- Turns the rotation of a small gear motor into the wagging of a toy's tail, 16 to 17° each way at 2 turns a second.
- Datum: the motor's face, shaft pointing down; depths in mm below it.
- Motor shaft: 3 mm with a flat that leaves 2.5, flat from depth 2 to its end at 10. A shelf under the motor reaches down to 1.5.
- Tail: its pivot is parallel to the shaft, 21 mm away. It has a fork with a slot 4.24 wide that points at the pivot and lies between depths 11.3 and 14.3.
- Torque: 0.02 N m running, 0.07 N m when a child holds the tail.
- Must go on with a hand press.
- 100,000 a year, inside the body.

The swing sets the throw: 6 mm at 21 mm from the pivot gives asin(6/21) = 16.6°. I mould hub, arm and pin as one piece in acetal, because the pin slides in the fork all the time.

The hub is 7 mm long and grips about 6 mm of shaft. Its D-shaped bore is a few hundredths under the shaft, so it holds by pressing while the flat carries the torque; a flared mouth starts it straight under the hand press.

The arm is 2 mm thick and passes half a millimetre above the fork. From it the pin goes 3.7 mm down, through the fork's whole height, and is 3.92 across at its tip for the 4.24 slot. With the tail held at mid swing, 0.07 / 0.006 gives 12 N on the pin, about 2 mm from its root. That is some 4 MPa. Held near the end of its swing, the tail takes more: where the slot's line passes 5.8 mm from the shaft's axis, the lever is only √(6² − 5.8²) = 1.5 mm, which makes 46 N and 15 MPa in the pin. The arm has it worse, as that force pulls along it 3 mm below its middle: 46 × 3 / (6.2 × 2² / 6) is 33 MPa, and the plain pull adds 4. So the arm reaches acetal's yield, some 65 MPa, at about 80 N. A hand does not hold that fast. If it gives 1 mm for every 20 N, 40 mm from the pivot, the slot gives 1 mm for every 80 N at the pin, 20 mm from the pivot. The motor can then drive the pin past the end of the swing from up to 0.75 mm short, with 60 N and 49 MPa at most, so the crank outlasts the stall in a child's hand. A tail wedged fast could still bend the arm for good; thickened upward to 3 mm, the arm would bear 150 N.

The model, in build123d:

```python
"""Tail crank. z = 0 is the arm's underside, 10.8 below the motor's face, and z points up to the motor.

TAIL_CRANK_Z and FORK_Z are heights above the ground, where the motor's face is at 48; the pin ends at FORK_Z[0], 0.2 below the fork.
"""

import math
from build123d import *

DRAFT = 0.7
GAP = 0.3
LEAD = 0.5
TAIL_CRANK_R, TAIL_CRANK_PIN, TAIL_CRANK_Z, FORK_Z = 6, 4, 37.2, (33.5, 36.7)


def peg(root, tip, d, draft=DRAFT):
    """A boss or a cored hole, d across at its tip and wider toward its root."""
    root, tip = Vector(root), Vector(tip)
    length = (tip - root).length
    return Solid.make_cone(d / 2 + length * math.tan(math.radians(draft)), d / 2, length, Plane(root, z_dir=tip - root))


def funnel(mouth, way, d, lead=LEAD):
    """The lead-in of a hole of d that runs along way."""
    return peg(mouth, Vector(mouth) + Vector(way) * (lead + 0.2), d - 0.4, 45)


with BuildPart() as crank:
    with BuildSketch():
        with Locations((TAIL_CRANK_R / 2, 0)):
            SlotCenterToCenter(TAIL_CRANK_R, 6.2)
    extrude(amount=2)
    add([peg((0, 0, 2), (0, 0, 7), 5.8), peg((TAIL_CRANK_R, 0, 0), (TAIL_CRANK_R, 0, FORK_Z[0] - TAIL_CRANK_Z), TAIL_CRANK_PIN - 0.08)])
    with BuildSketch():  # D-bore for the N20's shaft of 3 with a flat at 2.5
        Circle(1.47)
        with Locations((0, 2)):
            Rectangle(4, 2.04, mode=Mode.SUBTRACT)
    extrude(amount=7, mode=Mode.SUBTRACT)
    add(funnel((0, 0, 7), (0, 0, -1), 3, GAP), mode=Mode.SUBTRACT)

result = crank.part
```
